A thin water tube, 16 mm outside with a 2 mm wall in stainless steel, sprays the track of a firefighting robot. It rises from inside a sheet-metal housing and stands free above it, where rubble and boots can bend it. Protect its rising limb. That limb is straight for 416 mm from its lower end, the datum, and then bends. A hose joins at the lower end. About 62 mm up, the limb passes through a 24 mm hole in the housing's 2 mm sheet, 22 degrees from square. A short collar will be fitted round the guard's upper end. It is wet, hot at times, and shaken by the vehicle. Each robot has two, which makes 60 a year.

The simplest guard for a straight tube is a second tube over it. I saw it from stainless tube, 20 × 1.5 mm. Its 17 mm bore leaves 0.5 mm all round the water tube, so it slides on. With a 2 mm wall it wouldn't: the bore would be 16 mm, no wider than the water tube, which leaves no play over 394 mm. Being of the same steel, it can be welded on and doesn't rust in the spray.

The two walls together make 3.5 mm. The second moment rises from π/64 × (16⁴ − 12⁴) = 2,200 mm⁴ by π/64 × (20⁴ − 17⁴) = 3,750 to 5,950, so the limb is 2.7 times as stiff.

It is 394 mm long and starts 20 mm up, which leaves the end bare for the hose. It stops 2 mm short of the bend. At the housing it fills most of the 24 mm hole, with 1 to 2 mm round it because it passes at a slant, so the sheet's edge meets the guard before it can wear the water tube.

CAD program (CadQuery, mm):

```python
"""Spray guard. z runs up the limb from the guard's lower end, which lies 20 mm above the datum."""

import math
import cadquery as cq

SPRAY_D, SPRAY_START, SPRAY_END, SPRAY_APEX = 16, (790, 545, 742), (-215, 432, 836), (0.34, 1003)
SPRAY_RUN = round(math.dist(SPRAY_START[:2], SPRAY_END[:2]))
SPRAY_LINE = [(0, 0), (round(SPRAY_RUN * SPRAY_APEX[0]), SPRAY_APEX[1] - SPRAY_START[2]), (SPRAY_RUN, SPRAY_END[2] - SPRAY_START[2]),
    (SPRAY_RUN, SPRAY_END[2] - SPRAY_START[2] - 56)]
SPRAY_GUARD_L = round(math.hypot(*SPRAY_LINE[1])) - 38
d = SPRAY_D + 4
wall = 1.5  # its bore is 1 mm wider than the water tube, so that it slides on
length = SPRAY_GUARD_L

result = cq.Workplane("XY").circle(d / 2).circle(d / 2 - wall).extrude(length)
```
